A crossed roller bearing is filled through a radial hole in its inner ring. Your part shuts that hole and carries the raceway across it.

Take the ring's bore, 32.1 mm from the bearing's axis, as the datum and measure outward. The hole is 8.2 mm across, and the ring's rim is at 9.9 mm. The rollers, 6 x 5.8 mm, run with their centres at 10.4 mm in a 90° raceway. A hardened 3.012 mm pin, parallel to the bearing's axis, crosses the hole's centre line at 3.4 mm and enters from the bearing's back. Its M2 draw thread runs 4 mm deep from that end, past the hole's wall. Nothing may stand inside the bore, where a gear tube moves.

A fully loaded roller presses with up to 5.7 kN at 45°. Rollers must not strike an edge as they cross. The part must be turned to the right angle from the bore side, and it is finished apart from the ring. We build 3,000 bearings a year, with one in each.

Rollers run over this piece, so it is 100Cr6 like any raceway: turned from bar, cross drilled, its vee milled, then hardened and ground.

The body is 8.19 mm across for a close fit in the 8.2 hole, and 9.6 mm long, which keeps its end 0.3 mm under the ring's rim. It is ground by itself, from its pin hole, so its flanks can't match the ring's exactly. I set them 0.02 mm lower. A roller then passes without meeting an edge, and carries less while it is there.

If a roller did press fully, the radial part of 5.7 kN is 4.0 kN. The slanting push meets the hole's wall on one side, so the pin's section on that side takes nearly all of it. Toward the bearing's back the M2 draw thread hollows that section to 4.0 mm², which makes about 1,010 MPa of shear. A hardened pin stands some 1,100 MPa, so it holds, but with little to spare. About 1.2 mm of steel is left between the pin hole and the root of the vee.

A slot 1 mm wide and 0.7 deep in the back takes a blade for turning the plug. It lies 1 mm off centre, so it shows which side the pin's lead-in faces.

The model, in FreeCAD:

```python
"""Loading plug. Shuts the loading hole and carries the raceway across it. It lies along x, its back on x = 0."""

import math
import FreeCAD as App
import Part
from FreeCAD import Vector

EDGE = 0.5  # chamfer on rims and lead-ins
BREAK = 0.3  # chamfer on small edges
FIT_PLAY = 0.01  # on the diameter of a ground locating fit
ROLLER_D = 6
ROLLER_PCD = 85
RACE_PLAY = 0.02  # across a roller; in fact graded rollers take it up and preload the bearing
RACE_HALF = (ROLLER_D + RACE_PLAY) / math.sqrt(2)  # half the diagonal of the square between the raceways
RELIEF_W = 1.1  # groove at the root of each raceway, as deep as its apex
INNER_BORE = 64.2
PLUG_D = 8.2
PLUG_L = 9.6
PLUG_RELIEF = 0.02  # its flanks lie so far under the ring's, so that no roller strikes its edge
PLUG_SLOT = (1, 0.7)  # width and depth, for the blade that holds and clocks the plug
PLUG_SLOT_Z = -1  # off centre, toward the side where the pin's lead-in lies
PIN_D = 3  # holes ground to H6, for a hardened pull dowel
PIN_R = 35.5  # from the axis


def raceway(z, side):
    """Section of a 90 degree raceway with its relief groove, centred at z; side 1 in the outer ring, -1 in the inner."""
    r, half = ROLLER_PCD / 2, RELIEF_W / 2
    flank, floor = r + side * (RACE_HALF - half), r + side * RACE_HALF
    return [(r, z - RACE_HALF), (flank, z - half), (floor, z - half), (floor, z + half), (flank, z + half), (r, z + RACE_HALF)]


plug = Part.makeCylinder((PLUG_D - FIT_PLAY) / 2, PLUG_L, Vector(0, 0, 0), Vector(1, 0, 0))
plug = plug.makeChamfer(BREAK, [e for e in plug.Edges if isinstance(e.Curve, Part.Circle)])

# raceway, turned about the bearing's axis with its seam on the side away from the plug
axis = Vector(-INNER_BORE / 2, 0, 0)
shift = -INNER_BORE / 2 - PLUG_RELIEF * math.sqrt(2)
points = [Vector(x + shift, 0, z) for x, z in raceway(0, -1)]
section = Part.Face(Part.makePolygon(points + points[:1]))
race = section.revolve(axis, Vector(0, 0, 1), 360).rotated(axis, Vector(0, 0, 1), 180)
plug = plug.cut(race)

# pin hole: its lead-in faces -z, the bearing's back
pin = Vector(PIN_R - INNER_BORE / 2, 0, -PLUG_D / 2)
hole = Part.makeCylinder(PIN_D / 2, 2 * PLUG_D, pin)
lead_in = Part.makeCone(PIN_D / 2 + EDGE, PIN_D / 2, EDGE, pin)
plug = plug.cut(hole.fuse(lead_in))

slot = Part.makeBox(2 * PLUG_SLOT[1], PLUG_D, PLUG_SLOT[0],
                    Vector(-PLUG_SLOT[1], -PLUG_D / 2, PLUG_SLOT_Z - PLUG_SLOT[0] / 2))
plug = plug.cut(slot).removeSplitter()

result = plug
Part.show(result)
```
